A vertical ball screw lifts a laser head, and this part passes the nut's thrust into the carriage: 1,400 N lasting, 2,200 N peak, up or down.

With x from the rail seats, y from the middle and z from the base plate, the screw's axis is at x = 72, y = 0. The nut's 28 mm body points up through the part, and the top of its flange bears at z = 450. The flange is 48 mm across, cut to 40 mm in x, with six M5 holes on a 38 mm circle, at 45, 90, 135, 225, 270 and 315° from x. Two arms have inner faces at y = ±115, drilled for M6 at x = 57 and 89, z = 460. The carriage plate's face is at x = 45 and the head's side wall at x = 130. It works in a dry, covered column; 40 are needed a year.

Treat it as a beam between the arms with the thrust in the middle. A plain milled aluminium bar, 230 × 55 × 20 mm, fills the gap between the arms and stays 30 mm short of the head's wall.

The weakest section is across the nut's bore, where 26.5 mm of width is left. The peak gives 2,200 N × 230 mm/4 = 127 N·m there, or 72 MPa with the ends taken as free to tilt. That is well below the alloy's yield of about 240 MPa.

The bore is 28.5 mm for a 28 mm nut. The play lets the nut settle on the screw's own line before its screws are tightened, so the screw isn't forced sideways. Six blind M5 threads rise from the underside and stop 6 mm below the top. Two blind M6 threads in each end take the arms' screws at mid-height.

CAD program (build123d, mm):

```python
"""Nut shelf."""

from dataclasses import dataclass, replace
from math import cos, radians, sin
from build123d import *

Y = Vector(0, 1, 0)
Z = Vector(0, 0, 1)
SIDES = (-1, 1)
CUT = Mode.SUBTRACT
THIN = 1.5
PITCH = {3: 0.5, 4: 0.7, 5: 0.8, 6: 1, 8: 1.25, 10: 1.5, 12: 1.75}
TAP_DRILL = {3: 2.5, 4: 3.3, 5: 4.2, 6: 5, 8: 6.8, 10: 8.5, 12: 10.2}
LEAD_IN = 0.5
TABLE_H = 750
SPACER_H, BASE_PLATE_T = 12, 15
BASE = Vector(-318, -320, TABLE_H + SPACER_H + THIN + BASE_PLATE_T)
BLOCK_H = 30
SCREW_X = 72
NUT_D = 28
NUT_PCD = 38
CARRIAGE_T = 15
CARRIAGE_HALF = 130
CARRIAGE_X1 = BLOCK_H + CARRIAGE_T
ARM_T = 15
NUT_Z, NUT_SHELF_T, NUT_SHELF_X1 = 450, 20, 100


@dataclass(frozen=True)
class Screws:
    """Like screws at points of one datum; way is the side that their heads face."""

    name: str
    standard: str
    d: float
    length: float
    datum: Vector
    way: Vector
    points: list
    ways: tuple = ()

    def seats(self, sink=0):
        ways = self.ways or [self.way] * len(self.points)
        return [Location(Plane(Vector(point) - way * sink, z_dir=way)) for point, way in zip(self.points, ways)]

    def seen_from(self, datum):
        return replace(self, datum=datum, points=[Vector(point) + self.datum - datum for point in self.points])

    def names(self):
        return each(self.name, len(self.points))

    def ordered_as(self):
        return f"{self.standard} {'M' * (self.standard != TAPPING)}{self.d}x{self.length}"


def each(name, count):
    return [f"{name}-{k + 1}" for k in range(count)]


def circle(diameter, angles):
    return [(diameter / 2 * cos(radians(a)), diameter / 2 * sin(radians(a))) for a in angles]


CAP = "ISO4762"
TAPPING = "TAPPING"
NUT_HOLES = circle(NUT_PCD, (45, 90, 135, 225, 270, 315))
SHELF_END_SCREWS = Screws("Nut shelf screw", CAP, 6, 30, BASE, Y, [(x, side * CARRIAGE_HALF, NUT_Z + NUT_SHELF_T / 2) for side in SIDES for x in (57, 89)], (-Y, -Y, Y, Y))
NUT_SCREWS = Screws("Ball nut screw", CAP, 5, 20, BASE, -Z, [(SCREW_X + u, v, NUT_Z - 10) for u, v in NUT_HOLES])


def block(x0, x1, y0, y1, z0, z1, mode=Mode.ADD):
    with Locations((x0, y0, z0)):
        Box(x1 - x0, y1 - y0, z1 - z0, align=Align.MIN, mode=mode)


def pins(diameter, length, way, *points, mode=Mode.ADD):
    with Locations(*[Location(Plane(Vector(point), z_dir=way)) for point in points]):
        Cylinder(diameter / 2, length, align=(Align.CENTER, Align.CENTER, Align.MIN), mode=mode)


def bores(diameter, depth, way, *points):
    pins(diameter, depth, way, *points, mode=CUT)


def sockets(diameter, depth, way, *points):
    """Bores with a lead-in."""
    bores(diameter, depth, way, *points)
    with Locations(*[Location(Plane(Vector(point), z_dir=way)) for point in points]):
        Cone(diameter / 2 + LEAD_IN, diameter / 2, LEAD_IN, align=(Align.CENTER, Align.CENTER, Align.MIN), mode=CUT)


def drilled(seats, diameter, depth):
    with Locations(*seats):
        Cylinder(diameter / 2, depth, align=(Align.CENTER, Align.CENTER, Align.MAX), mode=CUT)


def blind_thread(seats, d, reach):
    """Tapped past a screw's tip at reach, and drilled deeper."""
    drilled(seats, d, reach + round(2 * PITCH[d]))
    drilled(seats, TAP_DRILL[d], reach + round(2 * PITCH[d]) + round(3 * PITCH[d]))


def tapped_blind(*patterns):
    for screws in patterns:
        blind_thread(screws.seats(), screws.d, screws.length)


half = CARRIAGE_HALF - ARM_T
with BuildPart() as part:
    block(CARRIAGE_X1, NUT_SHELF_X1, -half, half, NUT_Z, NUT_Z + NUT_SHELF_T)
    sockets(NUT_D + 0.5, NUT_SHELF_T, Z, (SCREW_X, 0, NUT_Z))
    tapped_blind(SHELF_END_SCREWS, NUT_SCREWS)

result = part.part
```
